Two spinning sleeves, one inside the other, drag gas toward a vacuum pump's outlet. This fixed ring stands between them. Gas comes round the lower end of the outer sleeve, has to be pumped up inside it, then over the ring and down along the inner sleeve.

Heights are from the lower end of the fixed outer wall that holds the ring:

- Outer wall: aluminium 6061, with an 83 mm recess from 0 to 3.5 mm, open downward.
- Outer sleeve: 73 mm bore, lower end at 5.5 mm.
- Inner sleeve: 61 mm outside, from 0.5 to 30.5 mm.
- Spinning hub above the ring: underside at 30.5 mm.
- Base floor: at −2.5 mm. The gas leaves there at 4 mbar and must not slip back to the outer sleeve's lower end.
- Both sleeves are smooth and turn at 60,000 rpm, clockwise from above. On the radius the outer grows about 0.10 mm and the inner 0.05 mm. A knock leans them by about 0.07 mm.
- Quantity: 1,500 a year.

One ring does two passes, with ten grooves on each face. Those outside are left-handed and those in the bore right-handed, so the same clockwise drag moves gas up first and then down. The outer grooves are 2.0 mm deep and the inner 1.65 mm, because the gas is denser by then and needs less room. Between their floors 1.7 mm of wall remains.

The outside is 72.4 mm, 0.30 mm from its sleeve, and this gap opens at speed. The bore is 61.7 mm. Its 0.35 mm gap closes to 0.30 mm, so it starts wider.

From 3.5 to 9 mm the ring narrows to 68 mm, just below the groove floors. Gas spreads there to all ten grooves, and the cutting tool runs out. The top at 28.5 mm leaves 2 mm under the hub for the turn.

The 83.08 mm flange is shrunk into the recess, which centres the ring and closes the way back from the outlet. In the same 6061 as the wall, it keeps its grip when warm. The ring is turned and its grooves are chased.

The part in build123d (millimetres):

```python
"""Inner stator."""

from collections import namedtuple
from build123d import *

EDGE, FINE_EDGE = 0.5, 0.3
Pass = namedtuple("Pass", "d root")  # across the lands and across the floor of the grooves
SECOND_PASS = Pass(72.4, 68.4)
THIRD_PASS = Pass(61.7, 65)
DRAG_STARTS, DRAG_LEAD, DRAG_W, DRAG_START = 10, 60, 4.15, -10
INNER_H, INNER_FLANGE_D, INNER_FLANGE_H, INNER_GRIP, INNER_NECK_D, INNER_NECK_Z = 28.5, 83, 3.5, 0.08, 68, 9


def section(*corners):
    """Half section of a turned piece. A corner is (diameter, z) or (diameter, z, chamfer)."""
    with BuildSketch(Plane.XZ) as half:
        Polygon(*[(d / 2, z) for d, z, *_ in corners], align=None)
        for d, z, size in (c for c in corners if len(c) == 3):
            chamfer(half.vertices().sort_by_distance((d / 2, z))[0], size)
    return half.sketch


def ring(bore, d, z0, z1, *edge):
    """Half section of a plain ring."""
    return section((bore, z0, *edge), (d, z0, *edge), (d, z1, *edge), (bore, z1, *edge))


def sink(hole, *places):
    """Takes a hole out of the piece at each place."""
    with Locations(*places):
        add(hole, mode=Mode.SUBTRACT)


def lead_in(grooves):
    """The chamfer that trims the ends of the lands."""
    return abs(grooves.root - grooves.d) / 2 + 0.1


def drag_groove(grooves, start, end):
    """One helical groove: right-handed in a bore, where it pumps down, and left-handed outside, where it pumps up."""
    with BuildPart() as groove:
        with BuildLine() as path:
            Helix(DRAG_LEAD, end - start, grooves.d / 2, center=(0, 0, start), lefthand=grooves.root < grooves.d)
        mouth = grooves.d + (grooves.d - grooves.root) / 2
        sweep(ring(*sorted((mouth, grooves.root)), start, start + DRAG_W), path.line, is_frenet=True)
    return groove.part


def inner_stator_blank():
    flange = INNER_FLANGE_D + INNER_GRIP
    with BuildPart() as p:
        revolve(section(
            (THIRD_PASS.d, 0, lead_in(THIRD_PASS)), (flange, 0, FINE_EDGE), (flange, INNER_FLANGE_H, FINE_EDGE),
            (INNER_NECK_D, INNER_FLANGE_H), (INNER_NECK_D, INNER_NECK_Z), (SECOND_PASS.d, INNER_NECK_Z, lead_in(SECOND_PASS)),
            (SECOND_PASS.d, INNER_H, lead_in(SECOND_PASS)), (THIRD_PASS.d, INNER_H, lead_in(THIRD_PASS))))
    return p.part


with BuildPart() as p:
    add(inner_stator_blank())
    sink(drag_groove(SECOND_PASS, INNER_FLANGE_H + EDGE, INNER_H + 1), *PolarLocations(0, DRAG_STARTS))
    sink(drag_groove(THIRD_PASS, DRAG_START, INNER_H + 1), *PolarLocations(0, DRAG_STARTS))

result = p.part
```
